A gripper carries a terminal box on its front wall and a valve unit on its rear wall. One bracket design should hold either, clear of the wall. Positions are from the common centre, across and up.

- The wall has M5 threads at (±31, ±78), round a window 132 mm wide and 124 high.
- Either unit has M5 threads in its back at (±50, ±44) and weighs up to 2 kg.
- The box's back has a cable grommet, its collar 34 mm across and 2 mm proud, at (0, 38). Cables run from it into the window.
- A 10 mm air tube leaves the valve unit sideways, 11 mm in front of its back, and must turn toward the wall on a 35 mm radius.
- Dusty hall. 400 a year.

The tube sets the distance: a 35 mm bend that starts 11 mm in front of the unit's back needs at least 24 mm behind it. A depth of 37 mm leaves 13 mm to spare.

A hat section gives that depth from one sheet. It is 2 mm 304, laser-cut, then bent four times at 2 mm inside radius, feet first. The web is 134 mm high, so its legs stand just outside the wall's window and the feet land on solid plate. The feet reach out to 172 mm overall, which puts the M5 screws where a driver gets at them from the front.

A 50 × 112 mm opening in the web passes the cables and takes the grommet's collar. The collar's top edge is at 38 + 17 = 55 mm, and so would be the edge of an opening 110 mm high. The 5.5 mm screw holes let the box shift by 0.25 mm, enough for the web to pinch the collar there; at 112 mm the collar has 1 mm of room. The unit is screwed on from behind before the bracket goes on the wall. Each side of the web also has a notch, 10 mm deep.

The model, in FreeCAD:

```python
"""Hat bracket. Its web lies on z = 0, its two feet stand against the frame."""

import math
import FreeCAD as App
import Part
from FreeCAD import Vector

CLEARANCE = {4: 4.5, 5: 5.5, 6: 6.6, 8: 9, 10: 11}


def corners(x, y, about=(0, 0)):
    return [(about[0] + i * x, about[1] + j * y) for i, j in ((1, 1), (-1, 1), (-1, -1), (1, -1))]


HAT_WIDE, HAT_WEB, HAT_HIGH, HAT_DEEP, HAT_T, HAT_R = 136, 134, 172, 37, 2, 2
HAT_SCREWS, HAT_HOLE = corners(31, 78), 6
HAT_NOTCH, HAT_CORNER = (10, 86, 4), 5
HAT_WINDOW, UNIT_SCREWS = (50, 112, 8), corners(50, 44)


def holes(points, d):
    """Through holes along Z."""
    return [Part.makeCylinder(d / 2, HAT_DEEP + 2, Vector(x, y, -1)) for x, y in points]


def rounded_opening(x, wide, high, radius):
    """Opening through the web, centred on (x, 0), with rounded corners."""
    box = Part.makeBox(wide, high, HAT_T, Vector(x - wide / 2, -high / 2, 0))
    upright = [e for e in box.Edges if e.BoundBox.ZLength > HAT_T / 2]
    return box.makeFillet(radius, upright)


web, foot, t = HAT_WEB / 2, HAT_HIGH / 2, HAT_T
half = [(web, 0), (web, HAT_DEEP - t), (foot, HAT_DEEP - t), (foot, HAT_DEEP), (web - t, HAT_DEEP), (web - t, t)]
outline = half + [(-y, z) for y, z in reversed(half)]
profile = Part.makePolygon([Vector(-HAT_WIDE / 2, y, z) for y, z in outline + outline[:1]])
bracket = Part.Face(profile).extrude(Vector(HAT_WIDE, 0, 0))

for radius, bends in ((HAT_R + t, (half[0], half[4])), (HAT_R, (half[1], half[5]))):
    edges = [
        e for e in bracket.Edges
        if any(math.dist((abs(e.CenterOfMass.y), e.CenterOfMass.z), b) < 0.01 for b in bends)
    ]
    bracket = bracket.makeFillet(radius, edges)

foot_corners = [
    e for e in bracket.Edges
    if abs(e.CenterOfMass.y) > foot - 1 and abs(e.Length - t) < 0.01
]
bracket = bracket.makeFillet(HAT_CORNER, foot_corners)

openings = [rounded_opening(0, *HAT_WINDOW)]
for x in (HAT_WIDE / 2, -HAT_WIDE / 2):
    openings.append(rounded_opening(x, 2 * HAT_NOTCH[0], *HAT_NOTCH[1:]))

bracket = bracket.cut(openings + holes(UNIT_SCREWS, CLEARANCE[5]) + holes(HAT_SCREWS, HAT_HOLE))

result = bracket
Part.show(result)
```
